For a humanoid's head we need the piece that forms chin and cheeks. Seen from the side, the datum is the nodding axis. The outer skin is a given smooth body, 170 mm at its widest, with the chin's underside 45 mm below the axis. In front, the edge of a face frame runs level at 24 mm below the axis, back to 25 mm ahead of it, then climbs rearward through a point 19 mm behind and 75 mm above; the piece is carried by this edge. A removable rear helmet begins 31 mm behind the axis and needs a visible, even seam. The neck's collar, 100 mm across, has its top 46 mm below the axis and begins 4 mm ahead of it; over it the head nods 20° up and 35° down, and tilts 15° to either side about a line at the height of the nodding axis. Sound must reach a microphone that may be fitted later behind the chin, 33 mm below the axis. The piece bears only its own weight and a careless hand. One robot needs one, so ten a year.

A doubly curved shell at ten a year doesn't pay for a mould, so it is sintered in PA12 and painted. Sintering needs no supports, which would mark the inside of the chin.

The wall is 2.5 mm, stiff enough for a piece that is curved everywhere. It follows the face frame's edge with 0.1 mm for glue. Bonded along that whole edge, it needs no screws, and comes off together with the face.

To the rear helmet I leave a seam of 0.6 mm, so that the two painted edges don't rub.

Underneath, a floor closes only the chin, ahead of a line 34 mm in front of the axis; if it reached 2 mm further back, it would touch the collar with the head fully down and tilted. Behind it the shell is open and its lower edge rises toward the nape, to give the neck room when the head moves. An edge 3 mm lower would pass the collar by only about 0.2 mm at 15° of tilt, and with the head 5° up as well it would strike the collar by 1 mm. At this height the piece keeps about 1 mm to the collar where it comes closest, at the seam, with the head some 9° up and fully tilted.

The rear helmet's designer is asked to raise its edge by the same 3 mm at the seam, so that the two meet, and by 10 mm from 50 mm behind the axis on. There, 3 mm would still let the helmet strike the collar by about 2 mm with the head 16° up and fully tilted.

Five holes of 3.6 mm, 15 mm apart, let sound through the chin.

The part in build123d (millimetres):

```python
"""Helmet front. Cheeks and chin, with five microphone holes.
The face looks to -y, and z counts from the ground: the nodding axis lies at y = -46, z = 1440."""

import math
from bisect import bisect
from functools import cache
from itertools import accumulate
from build123d import *

WALL = 2.5
SEAM = 0.3
HEAD = [(z, -x, x, y0, y1, 3) for z, x, y0, y1 in [(1394, 54, -87, 53), (1415, 62, -93, 65), (1455, 76, -96, 89), (1495, 85, -94, 102), (1530, 84, -87, 101),
                                                    (1557, 76, -72, 87), (1575, 61, -49, 65), (1584, 38, -23, 39)]]
BEZEL = [(-125, 1416), (-71, 1416), (-27, 1515), (19, 1595), (-125, 1595)]  # from the side
JAW = [(-80, 1402), (-35, 1405), (100, 1442)]  # the lower edge rises to the nape, so that the head tilts
HELMET_SEAM = -15
UP = (0, 0, 1)
OUT = (1, 0, 0)
BACKWARD = (0, 1, 0)
FORWARD = (0, -1, 0)
BENEATH = (Align.CENTER, Align.CENTER, Align.MAX)


def frame(origin, z=UP, x=None):
    """A place on a face: z points out of it. Unless given, x is the model's x, or y on a face that looks along x."""
    return Location(Plane(origin, x_dir=x or (BACKWARD if z[0] else OUT), z_dir=z))


def outline(corners, radius=0):
    """A polygon of corners (x, y) or (x, y, radius)."""
    with BuildSketch(mode=Mode.PRIVATE) as sketch:
        points = [c[:2] for c in corners]
        area = sum(a[0] * b[1] - a[1] * b[0] for a, b in zip(points, points[1:] + points[:1]))
        Polygon(*points[::1 if area > 0 else -1], align=None)
        for c in corners:
            if r := c[2] if len(c) > 2 else radius:
                fillet(sketch.vertices().sort_by_distance((c[0], c[1], 0))[0], r)
    return sketch.face()


def prism(face, axis, start, end):
    """A face drawn in (y, z), (x, z) or (x, y), run along axis "x", "y" or "z"."""
    plane, way = {"x": (Plane.YZ, Vector(OUT)), "y": (Plane.XZ, Vector(BACKWARD)), "z": (Plane.XY, Vector(UP))}[axis]
    return Solid.extrude(Pos(way * start) * (plane * face), way * (end - start))


def pocket(face, axis, start, end):
    add(prism(face, axis, start, end), mode=Mode.SUBTRACT)


def holes(at, points, d, depth, mode=Mode.SUBTRACT):
    with Locations(*[at * Pos(*p) for p in points]):
        Cylinder(d / 2, depth, align=BENEATH, mode=mode)


def section(z, x0, x1, y0, y1, fullness):
    """A superellipse, as one smooth closed curve."""
    bent = lambda v: math.copysign(abs(v) ** (2 / fullness), v)
    fine = [Vector((x0 + x1) / 2 + (x1 - x0) / 2 * bent(math.sin(t)), (y0 + y1) / 2 + (y1 - y0) / 2 * bent(math.cos(t)), z) for t in (k * math.tau / 800 for k in range(801))]
    run = [0, *accumulate((b - a).length for a, b in zip(fine, fine[1:]))]
    spots = [(bisect(run, s := run[-1] * (k + 0.3) / 28) - 1, s) for k in range(28)]
    points = [fine[i] + (fine[i + 1] - fine[i]) * ((s - run[i]) / (run[i + 1] - run[i])) for i, s in spots]
    return Wire([Edge.make_spline(points, periodic=True, parameters=list(range(29)))])


def even(rows, count):
    """Rows at even steps, on curves that pass through the given ones and never overshoot them."""
    steps = [math.hypot(b[0] - a[0], max(abs(v - u) for u, v in zip(a[1:5], b[1:5]))) for a, b in zip(rows, rows[1:])]
    rates = [[(v - u) / h for u, v in zip(a, b)] for a, b, h in zip(rows, rows[1:], steps)]
    slopes = [rates[0], *([2 * p * q / (p + q) if p * q > 0 else 0 for p, q in zip(a, b)] for a, b in zip(rates, rates[1:])), rates[-1]]
    out = []
    for i in range(count):
        s, k = i * sum(steps) / (count - 1), 0
        while k < len(steps) - 1 and s > steps[k]:
            s, k = s - steps[k], k + 1
        t, h = s / steps[k], steps[k]
        out.append([(1 + 2 * t) * (1 - t) ** 2 * a + t * (1 - t) ** 2 * h * p + t * t * (3 - 2 * t) * b + t * t * (t - 1) * h * q for a, b, p, q in zip(rows[k], rows[k + 1], slopes[k], slopes[k + 1])])
    return out


@cache
def lofted(rows, inset, count):
    rows = even(rows, count)
    out = []
    for k, r in enumerate(rows):
        a, b = rows[max(k - 1, 0)], rows[min(k + 1, count - 1)]
        leans = [math.atan2((b[i] - a[i]) * (1 if i % 2 else -1), b[0] - a[0]) for i in range(1, 5)]
        lift = -math.sin(min(leans, key=abs))
        out.append(section(r[0] + inset * lift, *(r[i] + inset * (1 if i % 2 else -1) * (1 + lift * math.sin(lean)) / math.cos(lean) for i, lean in zip(range(1, 5), leans)), r[5]))
    return Solid.make_loft(out)


def body(rows, inset=0.0, count=12):
    """A smooth solid through the rows, its sides moved in by inset."""
    return lofted(tuple(rows), inset, count)


def between(z0, z1):
    return Solid.make_box(1000, 1000, z1 - z0, Plane((-500, -500, z0)))


def head(inset=0.0):
    return body(HEAD, inset, 18)


@cache
def head_shell():
    with BuildPart() as shell:
        add(head() & between(HEAD[0][0] + 1, 1600))
        add(head(WALL) & between(HEAD[0][0] + 1 + WALL, HEAD[-1][0] - WALL - 0.5), mode=Mode.SUBTRACT)
        pocket(outline([(JAW[0][0], 1390), *JAW, (JAW[-1][0], 1390)]), "x", -100, 100)
    return shell.part


def bezel_zone(grow=0.0):
    return prism(Face(outline(BEZEL).outer_wire().offset_2d(grow or 1e-3, Kind.INTERSECTION)), "x", -120, 120)


with BuildPart() as jaw:
    add(head_shell())
    split(bisect_by=Plane((0, HELMET_SEAM - SEAM, 0), z_dir=FORWARD))
    add(bezel_zone(0.1), mode=Mode.SUBTRACT)
    holes(frame((0, -105, 1407), FORWARD), [(x, 0) for x in range(-30, 31, 15)], 3.6, 30)

result = jaw.part
```
